At a robot finger's middle joint, this link carries the fingertip and is turned by a strut. From the joint's 3 mm pin, y toward the back and z toward the tip, the strut's 2.5 mm pin lies at (4.7,-4.3) mm; the strut is 3 mm thick, runs in the middle plane and comes within 3 mm of the joint's centre when the finger closes. The joint sits in a fork 11.6 mm wide, on two bronze bushes of 4 mm outside with 0.4 mm flanges, and a 0.6 mm sensor lead winds round it at no less than 4.5 mm radius. The printed fingertip encloses the link above z 5.5 and has a pocket for its core 7.4 mm wide, from y -3.15 to 4.05, as far as z 18.2; epoxy beds it there, and an M2 screw from the back at z 7.5 holds it. A 30 N grip acts 33 mm above and 14 mm in front of the joint, which loads the strut with up to about 370 N; the yearly need is 600.

The strut's 370 N goes through two small ears, so I mill the link from 7075. Each ear is 2.4 mm thick, and the pressed pin bears on them with 370 / (2 x 2.4 x 2.5) = 31 MPa.

A slot 3.2 mm wide splits the link right past the joint. It has to, because the closed strut comes closer to the centre than the hub's own radius. The two halves of the hub each take a bush.

The hub's radius is 4.2 mm, which puts the lead's centre line at 4.5 mm. It is 10.7 mm wide, so two flanges and 0.05 mm of play on each side fill the fork.

Above a shoulder rises a plain stem, 7 x 7 mm and 12.5 mm long, that the tip is pushed onto. An M2 hole crosses it near the shoulder. The grip bends that weakened section with about 22 MPa.

The part in FreeCAD (millimetres):

```python
"""End link. The origin is the pin at the finger's root (knuckle pin); the brief's joint lies at y 3, z 40 from it."""

import math
import FreeCAD as App
import Part
from FreeCAD import Vector

MID_JOINT = (3, 40)  # y, z from the knuckle pin
PRESS = 0.02
END_PLAY = 0.05
LINK_PIN = 2.5
LEAD_IN = 0.3
BUSH_SEAT = 4
FLANGE_THICK = 0.4
BUSH_ROOM = FLANGE_THICK + END_PLAY
STRUT_HEAD = (MID_JOINT[0] + 4.7, MID_JOINT[1] - 4.3)
EYE, SMALL_EYE, STRUT_SLOT, SLOT_ROOT = 3.6, 2.7, 1.6, 1.56
FORK_HALF = 5.8
END_HALF, END_HUB, END_STEM = 4, FORK_HALF - BUSH_ROOM, (3.5, 0, 7, 45.5, 58)  # stem: half width, front, back, shoulder, top
END_SCREW_Z = 47.5
TOUCH_LEAD = 0.6
TOUCH_BEND = 7.5 * TOUCH_LEAD
LEAD_HUB = TOUCH_BEND - TOUCH_LEAD / 2  # radius of the hub that the sensor lead winds on

X, Y = Vector(1, 0, 0), Vector(0, 1, 0)


def belt(*rounds):
    """The outline that runs anticlockwise round circles (y, z, r); a negative r is a hollow.
    The first circle is a hub with a body of its own, so a chord closes the outline there."""
    rounds = [(Vector(0, y, z), r) for y, z, r in rounds]
    runs = []
    for (p, r), (q, s) in zip(rounds, rounds[1:] + rounds[:1]):
        turn = App.Rotation(X, math.degrees(math.asin((r - s) / (q - p).Length)))
        way = turn.multVec((q - p).normalize())
        out = Vector(0, way.z, -way.y)
        runs.append((p + out * r, q + out * s))
    edges = []
    for (start, end), following, (centre, r) in zip(runs, runs[1:], rounds[1:]):
        edges.append(Part.LineSegment(start, end).toShape())
        middle = centre + ((end - centre) + (following[0] - centre)).normalize() * abs(r)
        edges.append(Part.Arc(end, middle, following[0]).toShape())
    edges.append(Part.LineSegment(*runs[-1]).toShape())
    edges.append(Part.LineSegment(runs[-1][1], runs[0][0]).toShape())
    return Part.Face(Part.Wire(edges))


def reamed(centre, d, half_length, both=False):
    """A hole along x for a pin or bush, with a lead-in at its mouth (+x) or at both ends."""
    r = d / 2
    hole = Part.makeCylinder(r, 2 * half_length, Vector(-half_length, *centre), X)
    hole = hole.fuse(Part.makeCone(r, r + LEAD_IN, LEAD_IN, Vector(half_length - LEAD_IN, *centre), X))
    if both:
        hole = hole.fuse(Part.makeCone(r + LEAD_IN, r, LEAD_IN, Vector(-half_length, *centre), X))
    return hole


def end_link_outline():
    _, front, back, shoulder, top = END_STEM
    return belt(
        (*MID_JOINT, LEAD_HUB),
        (*STRUT_HEAD, SMALL_EYE),
        (back + 2.1, shoulder - 1, -2.1),
        (back - 1, top - 1, 1),
        (front + 1, top - 1, 1),
        (front - 2.1, shoulder - 1, -2.1),
    )


half, _, _, shoulder, _ = END_STEM

body = end_link_outline()
body.translate(Vector(-END_HALF, 0, 0))
body = body.extrude(Vector(2 * END_HALF, 0, 0))
hub = Part.makeCylinder(LEAD_HUB, 2 * END_HUB, Vector(-END_HUB, *MID_JOINT), X)  # the touch lead winds on this hub
link = hub.fuse(body)

slot_top = MID_JOINT[1] + EYE
slot = Part.makeBox(2 * STRUT_SLOT, 29, slot_top - 20, Vector(-STRUT_SLOT, -9, 20))
slot_roots = [
    e for e in slot.Edges
    if abs(e.CenterOfMass.z - slot_top) < 1e-6 and abs(e.CenterOfMass.x) > STRUT_SLOT / 2
    and abs(e.Length - 29) < 1e-6
]
link = link.cut(slot.makeFillet(SLOT_ROOT, slot_roots))

for x in (half, -20):
    link = link.cut(Part.makeBox(20 - half, 29, 70 - shoulder, Vector(x, -9, shoulder)))

link = link.cut(reamed(MID_JOINT, BUSH_SEAT, END_HUB, both=True))
link = link.cut(reamed(STRUT_HEAD, LINK_PIN - PRESS, END_HALF))
link = link.cut(Part.makeCylinder(1, 29, Vector(0, -9, END_SCREW_Z), Y))

result = link
Part.show(result)
```
